- Weatherproof tray for a safety relay and a circuit board, on the shelf of an outdoor robot.
- Datum: centre of the underside; x forward.
- Shelf: four M5 threads at x = -100 and 7.5, y = ±50.
- Board 104 × 132 mm centred at x = -50, on posts at ±47 and ±61 mm from its centre. Relay 98 × 112 mm centred at x = 62, on posts at y = ±62. The posts press into 4.2 mm holes.
- A flat aluminium rim, 240 × 166 mm outside, closes the top edge all round, with its underside at z = 65. A gasketed lid goes on it.
- M12 cable glands, 17 mm across and turned by a 15 mm spanner: eight at the back, four at the front.
- Rain, dust, vibration; contents under 1 kg.
- 10 a year.

The contents are light, so the box is about sealing. I fold it from one 2 mm sheet of 5052 aluminium, which bends and welds well, with four walls 65 mm high. The corners are welded shut and the rim is welded on all round, so what is left to seal is the lid, the glands and the holes in the floor. Water on the shelf would creep up through those ten holes, as the M5 screws stand loose in 5.5 mm and the posts are bored right through. I close them with polyurethane sealant, since vapour from silicone can foul a relay's contacts. Before the box goes on the shelf, each post gets a bead round its foot inside, and its bore is filled from below, flush and 2 mm deep, which stays short of the screw from above. The four M5 screws are set with sealant under their heads, and afresh each time the box has been off. A bought plastic box would need the same 22 holes drilled by hand; here the laser cuts most of them.

The plan is 240 × 166 mm, as the rim asks. That leaves 16 mm behind the board for leads and 7 mm ahead of the relay.

The eight rear gland holes, 12.2 mm each, are staggered in two rows at 22 and 46 mm height. Neighbours in a row are then 28 mm apart, and a spanner gets round every gland. The four at the front lie in one row at 46 mm. Powder coat goes on after welding and covers the seams. The six 4.2 mm post holes are masked for it, as 0.08 mm of powder on their walls would close them to about 4.04 mm.

The model, in build123d:

```python
"""Equipment box."""

import math
from functools import cache
from build123d import *

def sin(degrees):
    return math.sin(math.radians(degrees))


def cos(degrees):
    return math.cos(math.radians(degrees))


def tan(degrees):
    return math.tan(math.radians(degrees))


X = Vector(1, 0, 0)
Z = Vector(0, 0, 1)
SIDES = (-1, 1)
CLEAR = {3: 3.4, 4: 4.5, 5: 5.5, 6: 6.6, 8: 9, 10: 10.5, 12: 13}  # ISO 273 clearance holes
SHEET, PLATE = 2, 3  # thickness of this box; of its rim
FOAM_FITTED = 2
PLUG_D = 14
STUD_PITCH = 20
FUSE_HOLDER = (48, 30, 24, 31, 0, {})
BARS = {"Plus bar": (45, ("far", "near", "contactor")), "Minus bar": (163, ("charger", "near", "battery", "far", "converter"))}  # bus bars, which are not in this box: y, and a stud for each lead
UNITS = {  # length, width, height, half the screw spacing, fins, and the sockets on top
    "Motor controller": (120, 70, 90, 70, 6, {"bus": (-20, 17, PLUG_D), "stop": (-20, -17, PLUG_D), "encoder": (10, 17, PLUG_D), "laser": (10, -17, PLUG_D), "motor": (42, 0, 22)}),
    "Contactor": (44, 44, 58, 30, 0, {"coil": (-8, 12, 10)}),
    **{name: (len(leads) * STUD_PITCH + 4, 24, 14, len(leads) * STUD_PITCH / 2 + 10, 0, {}) for name, (_, leads) in BARS.items()},
    "Precharge resistor": (44, 16, 16, 30, 0, {}),
    "Converter": (100, 70, 40, 58, 6, {"plus": (-36, -18, PLUG_D), "minus": (36, -18, PLUG_D), "computer": (-36, 18, PLUG_D), "board": (-10, 18, PLUG_D)}),
    "Main fuse": FUSE_HOLDER, "Charge fuse": FUSE_HOLDER, "Branch fuse": (44, 30, 30, 30, 0, {"in": (12, 0, PLUG_D), "out": (-12, 0, PLUG_D)}),
    "Tilt switch": (60, 44, 26, 38, 0, {"board": (0, 0, PLUG_D)}),
    "Guard controller": (112, 98, 45, 62, 0, {"board": (40, 27, 10), "cover": (40, -13, 10), "supply": (24, 7, 10), "laser": (-4, 7, 10), **{f"soil {k}": (-40, 35 - 15 * k, 10) for k in range(4)}}),
    "Satellite receiver": (76, 44, 24, 46, 0, {"rear": (-30, 0, 8), "front": (-18, 0, 8), "data": (22, 0, 10)}),
    "Safety relay": (112, 98, 22.5, 62, 0, {"inputs": (-22, 30, 10), "outputs": (-4, 30, 10)})}
BOX_L = 240
BOX_W = 166
BOX_H = 70
BOX_WALL_H = BOX_H - FOAM_FITTED - PLATE  # under the rim and the lid's gasket
BOX_SCREWS = [(x, y) for x in (-100, 7.5) for y in (-50, 50)]
GLAND_HOLE = 12.2
GLAND_ROWS = (22, 46)
BACK_GLANDS = {name: (14 * k - 49, GLAND_ROWS[k % 2]) for k, name in enumerate(("near stop", "key", "contactors", "near drive", "supply", "far stop", "far drive", "computer"))}
FRONT_GLANDS = {name: (y, GLAND_ROWS[1]) for name, y in (("near module", -44), ("far module", 18), ("beacon", 68), ("tilt", 44))}
STOP_BOARD = (104, 132)
STOP_BOARD_AT = (-50, 0)
BOARD_MARGIN = 5
STANDOFF_D = 4.2
RELAY_X = 62


def place(origin, z=Z, x=None):
    """A location with its z, and if given its x, along those ways."""
    return Plane(origin, x_dir=x, z_dir=z).location


def drill(points, way, d, depth):
    """Holes of diameter d that enter at the points and run along way."""
    with Locations(*[place(p, way) for p in points]):
        Cylinder(d / 2, depth, align=(Align.CENTER, Align.CENTER, Align.MIN), mode=Mode.SUBTRACT)


def outline(plane, corners):
    """A sketch through the corners (x, y); a third number rounds that corner."""
    area = sum(a[0] * b[1] - b[0] * a[1] for a, b in zip(corners, [*corners[1:], corners[0]]))
    with BuildSketch(plane) as sketch:
        Polygon(*[c[:2] for c in corners[::1 if area > 0 else -1]], align=None)
        for x, y, r in [c for c in corners if len(c) == 3]:
            fillet(sketch.vertices().sort_by_distance((x, y, 0))[0], r)
    return sketch.sketch


def flange(face, a, b, t, reach, angle=90, wing=0, r=None):
    """Folds a leg from the edge a-b of a sheet that lies on face, with its metal left of the edge. Gives the leg's plane: x runs from b to a, y outward."""
    r = r or t
    a, b, up = face.from_local_coords(a), face.from_local_coords(b), face.z_dir
    along = (b - a).normalized()
    hinge = Axis(a + up * (t + r), -along) if angle > 0 else Axis(a - up * r, along)
    revolve(Face(Wire.make_polygon([a, b, b + up * t, a + up * t])), hinge, abs(angle))
    origin, lifted = [Vector(Vertex(p).rotate(hinge, abs(angle))) for p in (b, b + up)]
    leg, length = Plane(origin, x_dir=-along, z_dir=lifted - origin), (b - a).length
    if reach:
        extrude(outline(leg, [(-wing, 0), (length + wing, 0), (length + wing, reach), (-wing, reach)]), t, dir=leg.z_dir)
    return leg


def pan(face, corners, t, walls, wing=0):
    """A sheet on face with walls folded up. corners: its outside, anticlockwise; walls: {edge: outside height, or (height, angle)}. Gives {edge: (plane, length)}."""
    walls = {k: w if isinstance(w, tuple) else (w, 90) for k, w in walls.items()}
    setback = {k: 2 * t * tan(abs(angle) / 2) for k, (_, angle) in walls.items()}
    points = [Vector(c) for c in corners]
    ways = [(b - a).normalized() for a, b in zip(points, points[1:] + points[:1])]
    flat, relief, legs = [], [], {}
    for k, p in enumerate(points):
        turn, before = ways[k - 1].cross(ways[k]).Z, (k - 1) % len(points)
        flat.append(p + (ways[k] * setback.get(before, 0) - ways[k - 1] * setback.get(k, 0)) / turn)
        relief.append(t if k in walls and before in walls and turn < 0.5 else 0)  # between walls at a blunt corner
    extrude(outline(face, [(p.X, p.Y) for p in flat]), t, dir=face.z_dir)
    for k, (height, angle) in walls.items():
        after = (k + 1) % len(flat)
        a, b = flat[k] + ways[k] * relief[k], flat[after] - ways[k] * relief[after]
        legs[k] = flange(face, a, b, t, height - setback[k], angle, wing), (b - a).length
    return legs


def rectangle(x0, x1, y0, y1):
    """Corners whose edges 0 to 3 lie at y0, x1, y1 and x0."""
    return [(x0, y0), (x1, y0), (x1, y1), (x0, y1)]


def board_holes(size):
    return [(a * (size[0] / 2 - BOARD_MARGIN), b * (size[1] / 2 - BOARD_MARGIN)) for a in SIDES for b in SIDES]


def unit_screws(unit, x, y, turn):
    half = UNITS[unit][3]
    return [(x + s * half * cos(turn), y + s * half * sin(turn)) for s in SIDES]


RELAY_SCREWS = unit_screws("Safety relay", RELAY_X, 0, 90)
BOX_STANDOFFS = [(STOP_BOARD_AT[0] + x, STOP_BOARD_AT[1] + y) for x, y in board_holes(STOP_BOARD)] + RELAY_SCREWS


@cache
def make_equipment_box():
    """Its corners are welded shut, and the rim is welded on all round."""
    with BuildPart() as box:
        pan(Plane.XY, rectangle(-BOX_L / 2, BOX_L / 2, -BOX_W / 2, BOX_W / 2), SHEET, dict.fromkeys(range(4), BOX_WALL_H), wing=1.7)
        drill([(x, y, 0) for x, y in BOX_SCREWS], Z, CLEAR[5], SHEET)  # sealant goes under the screws' heads
        drill([(x, y, 0) for x, y in BOX_STANDOFFS], Z, STANDOFF_D, SHEET)  # sealant goes round the posts' feet and into their bores
        for s, glands in zip(SIDES, (BACK_GLANDS, FRONT_GLANDS)):
            drill([(s * BOX_L / 2, y, z) for y, z in glands.values()], X * -s, GLAND_HOLE, SHEET)
    return box.part


result = make_equipment_box()
```
